This covers the back of a prosthetic left hand and comes off whenever a finger is changed. Datum: the wrist axis z, x to the little finger, y to the back.

- Palm shell: a nylon wall meets this part at y 1.0, all round. An M1.6 thread behind the seam begins at (35.9, 3.9, 91), facing outward.
- Frame: its back face is at y 7, with M2 threads at x −14.1, z 96 and x 15.9, z 85.
- Wrist: a ring, 47.1 mm inside from z 21 to 25, closes round a 44 mm spigot and should hold this part there.
- Knuckle axes, fanned outward by 0, 2.5, 5 and 7 degrees: (−18.6, 0, 122.3), (−1.7, 4, 122), (14.3, 3.5, 117.2), (29.5, 0.5, 109.4). Behind each, 8 mm back and 3.2 mm toward the thumb, stand a 10 mm square barrel up to 7 mm above the axis and a 10 mm motor down to 53.5 mm below it. Round each axis turns a finger up to 15.6 mm wide, which reaches 6.5 mm back. Beside the barrel, 2 to 5.6 mm from the knuckle's middle toward the little finger, a tongue runs down to 20.5 mm below the axis; its screw heads reach 10.6 mm back.

It takes knocks, sweat and splashes but no grip load. 300 a year.

The frame carries the grip, so this can be a thin skin. At 300 a year a mould for so large and curved a piece does not pay, so it is laser-sintered nylon with a 1.8 mm wall.

- From z 30 to 80 the wall is halved at the seam: the outer half belongs to this shell and overlaps the palm shell's inner lip by 1.1 mm. The two line up without pins, though the joint has no seal.
- At the wrist a half-round lip, 44.2 mm inside and 46.8 mm outside, slips under the ring. The bevel inside it starts at z 25.5, so that the neck where the lip joins the skin is as thick as the lip, 1.3 mm. A bevel 1 mm lower would leave only 0.7 mm, too weak for knocks.
- Two posts stand on the frame, so the M2 screws clamp solid nylon and do not bend the skin. Above y 13.5 they widen to 6.4 mm round the sunk heads, whose seats lie at y 16. Below, the post at x −14.1 is 4.4 mm thick. The one at x 15.9 is 4 mm thick, which clears the little finger's motor by 0.3 mm; 4.4 mm would leave only 0.1 mm, less than sintering holds.
- A countersunk M1.6 screw at the little finger's side keeps the seam from gaping.
- Sockets clear the finger barrels by 0.3 mm. The inside is hollowed to clear the tails of the two outer motors by the same amount, where the palm is narrow. At the index motor's tail this alone would leave only 0.8 mm of wall, too thin for knocks, so the outside swells there by 0.5 mm, which gives 1.3 mm. At the seam the swelling has faded to a step of 0.1 mm, no more than sintering leaves anyway.

The part in CadQuery (millimetres):

```python
"""Back shell."""

import math
import cadquery as cq

M16 = 1.6
M16_CLEAR = 1.8
M16_HEAD = 3.0
M16_SINK = 3.6
M2_CLEAR = 2.2
M2_HEAD = 4.2
GAP = 0.1
MODULE = 0.5
TEETH = 20
WORM_PITCH_D = 6.0
WHEEL_X = -3.2
CENTRES = (TEETH * MODULE + WORM_PITCH_D) / 2
BLOCK, BLOCK_TOP, BLOCK_BEVEL, MOTOR_Z = 5.0, 7.0, 2.0, -9.5  # half width, closed end, edge bevel, motor face
MOTOR_D = 10.0
MOTOR_L = 44.0
DRUM_R = 6.5
INSIDE_R = 2.1
TONGUE_X = (2.0, 5.6)
TONGUE_Z = (-20.5, -7.0)
TONGUE_SCREWS = (-11.7, -18.0)
TONGUE_MID = sum(TONGUE_X) / 2
TONGUE_BACK = 10.0
TONGUE_SEAT = 9.0
WIDE, NARROW = 7.8, 7.3  # half width of a finger's root
# root, knuckle, fan
INDEX = (WIDE, (-18.6, 0.0, 122.3), 0.0)
MIDDLE = (WIDE, (-1.7, 4.0, 122.0), 2.5)
RING = (NARROW, (14.3, 3.5, 117.2), 5.0)
LITTLE = (NARROW, (29.5, 0.5, 109.4), 7.0)
FINGERS = (INDEX, MIDDLE, RING, LITTLE)
RING_D = 50.0
RING_Z = (17.0, 25.0)
RING_THREAD = 47.0
LIP_Z = 21.0
SPIGOT_D = 44.0
DECK_Z = 24.0
PALM_ROWS = [(25, -25.0, 25.0, -25.0, 25.0, 0, 2.0, 2.0, 0.0, 0.0, 0.0, 0.0, 0.0),
             (35, -25.3, 25.7, -24.7, 24.4, 0, 2.0, 2.0, 0.6, 0.0, 0.0, 0.0, 0.0),
             (47, -26.3, 28.5, -23.4, 23.0, -1, 2.1, 2.0, 2.7, 0.0, 0.0, 0.0, 0.0),
             (59, -29.5, 32.2, -21.0, 22.0, -2, 2.3, 2.1, 8.5, 0.5, 0.1, 0.0, 0.0),
             (70, -30.5, 35.2, -18.5, 21.5, -1, 2.5, 2.2, 7.5, 2.0, 0.2, 0.4, 0.4),  # the back falls little here, to keep a wall over the index motor's tail
             (82, -31.5, 37.3, -14.5, 21.0, 1, 2.8, 2.5, 4.0, 3.5, 0.4, 3.5, 1.2),
             (97, -33.0, 38.2, -11.0, 20.5, 3, 3.2, 2.8, 1.5, 4.0, 0.55, 5.5, 1.6),
             (113, -32.0, 38.7, -8.5, 20.2, 4, 3.8, 3.2, 0.5, 4.0, 0.55, 5.5, 1.6),
             (119, -30.5, 38.8, -4.8, 20.0, 5, 4.0, 3.3, 0.0, 3.5, 0.5, 4.0, 1.6),
             (126, -27.5, 36.5, 0.0, 19.8, 8, 4.0, 3.6, 0.0, 3.0, 0.4, 1.5, 1.2),
             (130, -26.0, 35.7, 2.5, 19.2, 9, 4.0, 3.8, 0.0, 3.0, 0.35, 0.5, 0.6),
             (132, -23.5, 33.5, 5.0, 16.5, 10, 4.0, 3.8, 0.0, 3.0, 0.35, 0.5, 0.4)]
THENAR, HOLLOW, FALL, EDGE_SWELL = (228, 27), (275, 30), (142, 28), (27, 25)  # direction and spread, in degrees round the palm
KNUCKLE_DROP, KNUCKLE_LINE, DROP_ZONE = 14.5, (0.0, 41.0), (75.0, 115.0)
WALL = 1.8
SEAM_Y = 1.0
LAP = 1.2
ROOM_TOP = 113.0
SOCKET_R = 3.7
HORN_TOP = -2.2
ROOM_EDGE = [(-50, 0), (50, 0), (50, 90), (6, 109), (-50, 109)]
MOTOR_ROOM = 0.3  # round the tails of the two outer gearmotors
SEAM_SCREWS = (37.6, SEAM_Y, 91.0)
SEAM_TURN = 5
SEAM_PITCH = 6.0
SEAM_WALL = 1.4
FRAME_T = 7.0
FRAME_EDGE = -9.7
SEAT_X = (0.8, 6.6)
FRAME_SIDES = [(-24, 100), (-24, 60), (-20.8, 44), (-20.8, DECK_Z), (20.8, DECK_Z), (20.8, 46), (27, 66)]
BACK_SCREWS = [(-14.1, 96.0, 16.0, 4.4), (15.9, 85.0, 16.0, 4.0)]  # x, z, seat, and the post's thickness: the thinner one clears the little finger's motor


def polar(r, degrees):
    return r * math.cos(math.radians(degrees)), r * math.sin(math.radians(degrees))


def box(xs, ys, zs):
    return cq.Workplane("XY", origin=(xs[0], ys[0], zs[0])).box(xs[1] - xs[0], ys[1] - ys[0], zs[1] - zs[0], centered=False)


def turned(profile):
    """A piece of revolution about Z from (diameter, z) corners."""
    return cq.Workplane("XZ").polyline([(d / 2, z) for d, z in profile]).close().revolve(360, (0, 0, 0), (0, 1, 0))


def flow(rows, count):
    """Rows at even steps, on curves that pass through the given ones and never overshoot them."""
    steps = [math.hypot(b[0] - a[0], max(abs(v - u) for u, v in zip(a[1:5], b[1:5]))) for a, b in zip(rows, rows[1:])]
    rates = [[(v - u) / h for u, v in zip(a, b)] for a, b, h in zip(rows, rows[1:], steps)]
    slopes = [rates[0], *([2 * p * q / (p + q) if p * q > 0 else 0 for p, q in zip(a, b)] for a, b in zip(rates, rates[1:])), rates[-1]]
    out = []
    for i in range(count):
        s, k = i * sum(steps) / (count - 1), 0
        while k < len(steps) - 1 and s > steps[k]:
            s, k = s - steps[k], k + 1
        t, h = s / steps[k], steps[k]
        out.append([(1 + 2 * t) * (1 - t) ** 2 * a + t * (1 - t) ** 2 * h * p + t * t * (3 - 2 * t) * b + t * t * (t - 1) * h * q
                    for a, b, p, q in zip(rows[k], rows[k + 1], slopes[k], slopes[k + 1])])
    return out


def oval(degrees, n):
    """A point on the unit section of fullness n: 2 is a circle, 4 nearly square."""
    c, s = polar(1, degrees)
    return polar((abs(c) ** n + abs(s) ** n) ** (-1 / n), degrees)


def hoop(points):
    spline = cq.Edge.makeSpline([cq.Vector(p) for p in points], periodic=True, parameters=list(range(len(points) + 1)))
    return cq.Wire.assembleEdges([spline])


def knuckle_at(f):
    root, at, fan = f
    return cq.Location(at, (0, 1, 0), fan)


SEAM = cq.Location(SEAM_SCREWS, (0, 0, 1), SEAM_TURN)


def ease(v, span):
    t = min(max((v - span[0]) / (span[1] - span[0]), 0), 1)
    return t * t * (3 - 2 * t)


def palm_point(row, degrees):
    z, x0, x1, front, back, mid, n_front, n_back, ball, hollow, lean, fall, edge = row
    u, v = oval(degrees, n_front if degrees > 180 else n_back)
    swell, dip, slope, rise = (math.exp(-(((degrees - at) / spread) ** 2)) for at, spread in (THENAR, HOLLOW, FALL, EDGE_SWELL))
    dx, dy = polar(ball * swell, THENAR[0])
    y = mid + v * (back - mid if v > 0 else mid - front) + dy + hollow * dip
    x = (x0 + x1 + (x1 - x0) * u) / 2 + dx - lean * y * (3 - u) / 4
    fall_x, fall_y = polar(fall * slope, FALL[0])
    edge_x, edge_y = polar(edge * rise, EDGE_SWELL[0])
    return cq.Vector(x - fall_x + edge_x, y - fall_y + edge_y, z - KNUCKLE_DROP * ease(x, KNUCKLE_LINE) * ease(z, DROP_ZONE))


def palm_body(wall=0.0):
    """The palm's skin; with wall, the room that far inside it, which ends under the knuckles."""
    rows = flow(PALM_ROWS, 32)
    rings = [[palm_point(row, (105 + 15 * k) % 360) for k in range(24)] for row in rows]
    if wall:
        def inward(i, k):
            return (rings[i + 1][k] - rings[max(i - 1, 0)][k]).cross(rings[i][(k + 1) % 24] - rings[i][k - 1]).normalized()

        inner = [[p + inward(i, k) * wall for k, p in enumerate(ring)] for i, ring in enumerate(rings) if rows[i][0] < ROOM_TOP]
        bottom = [(p.x, p.y, LIP_Z) for p in inner[0]]
        top = [(p.x, p.y, ROOM_TOP + 2) for p in inner[-1]]
        room = cq.Solid.makeLoft([hoop(ring) for ring in (bottom, *inner, top)])
        edge = cq.Workplane("XZ", origin=(0, 40, 0)).polyline(ROOM_EDGE).close().extrude(80)
        return cq.Workplane(obj=room).intersect(edge)
    hoops = [hoop(ring) for ring in rings]
    skin = max(cq.Solid.makeLoft(hoops).Faces(), key=lambda face: face.Area())
    ends = [cq.Face.makeFromWires(hoops[0]), cq.Face.makeNSidedSurface(hoops[-1].Edges(), [])]
    return cq.Workplane(obj=cq.Solid.makeSolid(cq.Shell.makeShell([skin, *ends])).fix())


def finger_room(f):
    """The socket of a finger and the room for its drive, seen from the knuckle."""
    root, at, fan = f
    half = root + 0.3
    room = box((-half, half), (DRUM_R - 29.5, DRUM_R + 0.5), (-DRUM_R - 0.7, 30)).edges("|Y").fillet(SOCKET_R)
    # room for the worm's barrel
    x0, x1, y1 = WHEEL_X - BLOCK - 0.3, WHEEL_X + BLOCK + 0.3, CENTRES + BLOCK + 0.3
    y0 = SEAM_Y + GAP / 2 - at[1]
    barrel = [(x0, y0), (x1, y0), (x1, y1 - BLOCK_BEVEL), (x1 - BLOCK_BEVEL, y1), (x0 + BLOCK_BEVEL, y1), (x0, y1 - BLOCK_BEVEL)]
    room = room.union(cq.Workplane("XY", origin=(0, 0, BLOCK_TOP + 0.3)).polyline(barrel).close().extrude(-22))
    room = room.union(box((0, TONGUE_X[1] + 0.3), (y0, TONGUE_BACK + 0.3), (TONGUE_Z[0] - 1, -1)))
    head, r = TONGUE_SEAT + M16 + 0.2, M16_HEAD / 2 + 0.15
    for z in TONGUE_SCREWS:
        room = room.union(
            cq.Workplane("XZ", origin=(0, head, z))
            .moveTo(0, -2 * r)
            .lineTo(TONGUE_MID, -2 * r)
            .lineTo(TONGUE_MID, -r)
            .threePointArc((TONGUE_MID + r, 0), (TONGUE_MID, r))
            .lineTo(0, r)
            .close()
            .extrude(12.5)
        )
    if f is not INDEX:
        room = room.union(box((x0 - 2.5, 0), (y0, CENTRES + 0.4), (TONGUE_Z[0], BLOCK_TOP + 0.3)))
    if f is LITTLE:  # the outer wall ends before the socket thins it
        room = room.union(box((0, 20), (-20, DRUM_R + 0.5), (HORN_TOP, 20)))
    if f is INDEX or f is LITTLE:
        tail = cq.Workplane("XY", origin=(WHEEL_X, CENTRES, MOTOR_Z - MOTOR_L - MOTOR_ROOM))
        room = room.union(tail.circle(MOTOR_D / 2 + MOTOR_ROOM).extrude(MOTOR_L / 2))
    return room


def on_frame(f, x, z):
    at = (knuckle_at(f) * cq.Location((x, 0, z))).toTuple()[0]
    return at[0], at[2]


def frame_room(grow):
    """Room for the upper end of the frame, with grow as the play round it."""
    crest = [on_frame(LITTLE, SEAT_X[1], TONGUE_Z[0] - 3), on_frame(LITTLE, SEAT_X[1], FRAME_EDGE)]
    for lower, upper in ((LITTLE, RING), (RING, MIDDLE)):
        step = on_frame(upper, SEAT_X[1] + 0.8, FRAME_EDGE)
        crest += [(step[0] - 0.4, on_frame(lower, -8, FRAME_EDGE)[1]), step]
    crest += [on_frame(INDEX, 0, FRAME_EDGE - 0.2)]
    room = (
        cq.Workplane("XZ", origin=(0, -grow, 0))
        .polyline(FRAME_SIDES + crest)
        .close()
        .offset2D(grow, "intersection")
        .extrude(-(FRAME_T + 2 * grow))
    )
    for x, z in (crest[2], crest[4]):
        room = room.edges(cq.selectors.NearestToPointSelector((x, FRAME_T / 2, z))).fillet(INSIDE_R - grow)
    return room.cut(box((-40, 40), (-5, FRAME_T + 5), (0, 92)))


def palm_hull():
    """The hollow palm, with the sockets of the fingers."""
    hull = palm_body().cut(palm_body(WALL))
    hull = hull.union(turned([(SPIGOT_D + 0.2, LIP_Z), (RING_THREAD - 0.2, LIP_Z), (RING_THREAD - 0.2, RING_Z[1]), (RING_D - 2, RING_Z[1]), (RING_D - 2, RING_Z[1] + 0.5),
                              (RING_THREAD + 0.4, RING_Z[1] + 2.5), (SPIGOT_D + 0.2, DECK_Z + 1.5)]))  # the bevel leaves the neck as thick as the lip
    for f in FINGERS:
        hull = hull.cut(finger_room(f).val().moved(knuckle_at(f)))
    hull = hull.cut(frame_room(0.3))

    # the seam screw's seat, in the outer wall
    hull = hull.union(cq.Workplane(obj=box((-SEAM_WALL, -0.8), (-4.6, 5.2), (-2.3, 2.3)).val().moved(SEAM)))
    hull = hull.cut(box((-4, -SEAM_WALL), (-5.5, 5.5), (-2.5, 2.5)).val().moved(SEAM))
    screw = (
        turned([(0, -3), (M16_CLEAR, -3), (M16_CLEAR, -(M16_SINK - M16_CLEAR) / 2), (M16_SINK, 0), (M16_SINK, 3), (0, 3)])
        .rotate((0, 0, 0), (0, 1, 0), 90)
        .translate((0, SEAM_PITCH / 2, 0))
    )
    return hull.cut(screw.val().moved(SEAM))


part = palm_hull().cut(box((-50, 50), (-40, SEAM_Y + GAP), (0, 150)))

# the inner half of the other shell's wall runs on past the seam as a lip
lap = box((-50, 50), (SEAM_Y - 1, SEAM_Y + LAP + GAP), (30 - 2 * GAP, 80 + 2 * GAP)).intersect(palm_body(WALL / 2 - GAP / 2))
part = part.cut(lap)

post_room = palm_body(WALL / 2 + GAP / 2)
for x, z, seat, thick in BACK_SCREWS:
    post = turned([(0, FRAME_T), (thick, FRAME_T), (thick, seat - 2.5), (6.4, seat - 1), (6.4, 30), (0, 30)])
    bore = turned([(0, FRAME_T), (M2_CLEAR, FRAME_T), (M2_CLEAR, seat), (M2_HEAD, seat), (M2_HEAD, seat + 10), (0, seat + 10)])
    post, bore = (piece.rotate((0, 0, 0), (1, 0, 0), -90).translate((x, 0, z)) for piece in (post, bore))
    part = part.union(post.intersect(post_room)).cut(bore)

result = part
```
